- Body of a hand-set valve that bleeds room air into a vacuum pump's inlet.
- Datum: the body's face on its seal. Heights run outward along the axis.
- Port: G1 thread from −3.4 to −13.5 mm, with up to 0.9 bar of vacuum behind. A bonded seal, 42.8 mm outside, lies under the datum face. A spanner tightens the body.
- Spring: 25 mm outside, 1.7 mm wire, standing at −10 mm; up to 44 N.
- Spindle: M35 x 1.5, 9 mm of thread, its lower end travelling from 12.5 to 27 mm.
- Disc under the spindle: 24.5 mm across, underside down to 6 mm. Air passes round it to the port.
- Sleeve: six ribs, 60° apart, stand at 5 mm, reach 25.6 mm radius and fit round a 47 mm barrel. Two opposite 4 mm pins, midway between ribs at 15 mm, reach in to 19.7 mm radius.
- Dry, dusty air, 5 to 40 °C.
- 3,000 a year.

Seal, spring and spindle share one axis, so the body is turned. Brass C360 cuts clean threads and does not rust in the room air that passes through.

It starts as hexagon bar, 50 mm across flats. The flats take the spanner. The corners, 5 mm high, carry the sleeve's ribs, which reach 25.6 mm from the axis where a flat ends at 25.

- The barrel is 33 mm high. At the top setting the spindle's thread starts at 27, so 6 mm stays engaged.
- Below the thread, a 33.5 mm bore runs down to 3 mm. It leaves 4.5 mm for air all round the disc, even at its lowest.
- A 26 mm bore holds the spring with 0.5 mm a side, on a ledge 3 mm thick round a 22 mm air hole.
- The relief behind the G1 thread is 30 mm across and leaves 2 mm of wall.
- The pin holes go 4 mm into a 6 mm wall and stay out of the spindle's thread.

The model, in CadQuery:

```python
"""Valve base."""

import math

import cadquery as cq

TIGHT = 0.015
G1 = 33.25
G1_RELIEF = 30
VALVE_THREAD = 14
HEX_AF, HEX_H, VALVE_D, VALVE_H = 50, 5, 47, 33
RELIEF_W = 4
VALVE_BORE = 22
CHAMBER_Z = 3
VALVE_FLOOR = -10
SPINDLE_D = 35
SPINDLE_PITCH = 1.5
SPRING_D = 25
PEG_D = 4
PEG_Z = 15
PEG_SINK = 4


def turned(*profile):
    """A half section (radius, z), revolved about Z."""
    return cq.Workplane("XZ").polyline(profile).close().revolve(360, (0, 0), (0, 1))


VALVE_CORE = SPINDLE_D - SPINDLE_PITCH
VALVE_TAP = 22


def pegs(d):
    """Cutters for the holes of the two pins that hold the sleeve, sunk from a diameter d."""
    peg = (
        cq.Workplane("YZ", origin=(d / 2 - PEG_SINK, 0, PEG_Z))
        .circle((PEG_D - TIGHT) / 2)
        .extrude(PEG_SINK)
    )
    return peg, peg.rotate((0, 0, 0), (0, 0, 1), 180)


hex_r = HEX_AF / 2 / math.cos(math.radians(30))
hex_corners = [
    (hex_r * math.cos(math.radians(a)), hex_r * math.sin(math.radians(a)))
    for a in range(30, 390, 60)
]

base = cq.Workplane("XY").polyline(hex_corners).close().extrude(HEX_H)
base = base.union(cq.Workplane("XY").circle(VALVE_D / 2).extrude(VALVE_H))
base = base.union(
    turned(
        (0, 0),
        (G1_RELIEF / 2, 0),
        (G1_RELIEF / 2, -RELIEF_W),
        (G1 / 2, -RELIEF_W),
        (G1 / 2, 2.5 - VALVE_THREAD),
        (G1 / 2 - 1.5, 1 - VALVE_THREAD),
        (0, 1 - VALVE_THREAD),
    )
)
base = (
    base.faces(">Z").workplane(origin=(0, 0, VALVE_H)).hole(SPINDLE_D, VALVE_TAP)
    .faces(">Z").workplane(origin=(0, 0, VALVE_H)).hole(VALVE_CORE, VALVE_H - CHAMBER_Z)
    .faces(">Z").workplane(origin=(0, 0, VALVE_H)).hole(SPRING_D + 1, VALVE_H - VALVE_FLOOR)
    .faces(">Z").workplane(origin=(0, 0, VALVE_H)).hole(VALVE_BORE, VALVE_H + VALVE_THREAD)
)
for peg in pegs(VALVE_D):
    base = base.cut(peg)

result = base
```
